- Two cable plugs join a robot's body to its chassis. They stand on the chassis deck and rise through an opening in the body's floor. Water that gets onto that floor must not reach them, and water that gets in beside them must run off onto the deck.
- Datum: deck's top face, midway between the plugs.
- Plugs: 23.5 mm across, 24 mm to either side of the datum, turned by hand.
- Body floor: underside 13 mm up, top 16 mm up. Its opening is 61 × 109 mm with 16.5 mm corners, the long side along the row of plugs.
- A sponge strip 4 mm wide and 3 mm thick seals to the floor's underside and should be squeezed to 2 mm.
- The body is lowered on from above and lifts off for repair.
- No load but the sponge. Outdoor use, -20 to 50 °C. 100 a year.

The job is a small dam with a seat for a seal. At 100 a year a mould won't pay, and milling would turn most of a block into chips, so I print it in PA12 and bond it to the deck.

The well inside is 56 × 104 mm, which leaves 16 mm between each plug and the wall for fingers.

The lower part is 6 mm thick and 11 mm high. Its top leaves 2 mm under the floor, just what the squeezed sponge needs. Inside the sponge a 2 mm rim carries on up to 24 mm, so it stands 8 mm above the body's floor. Water would have to be that deep to spill in. The rim clears the opening by 0.5 mm all round, so the body drops over it.

Two drains, 6 mm wide and 2 mm high, pass through the long walls at deck level. They lie below the seal and let the well empty outward.

The model, in build123d:

```python
"""Plug collar. A well round the two plugs: its rim keeps the floor's water out, and it drains onto the deck"""

from build123d import *

SEAL_T = 2
RAIL_H = 13
COLLAR, COLLAR_WALL = (56, 104, 14), 6  # the well round the two plugs, with its corners' radius
COLLAR_RIM, COLLAR_DRAIN = (2, 24), (6, 2)  # thickness and height of its rim, which stands above the body's floor; its two drains
ABOVE = (Align.CENTER, Align.CENTER, Align.MIN)


def slab(length, width, r, plane=Plane.XY):
    with BuildSketch(plane) as sketch:
        RectangleRounded(length, width, r)
    return sketch.sketch


def collar_plan(grow, plane=Plane.XY):
    length, width, r = COLLAR
    return slab(length + 2 * grow, width + 2 * grow, r + grow, plane)


with BuildPart() as collar:
    extrude(collar_plan(COLLAR_WALL), RAIL_H - SEAL_T)
    extrude(collar_plan(COLLAR_RIM[0]), COLLAR_RIM[1])
    extrude(collar_plan(0), COLLAR_RIM[1], mode=Mode.SUBTRACT)
    Box(2 * COLLAR[0], *COLLAR_DRAIN, align=ABOVE, mode=Mode.SUBTRACT)

result = collar.part
```
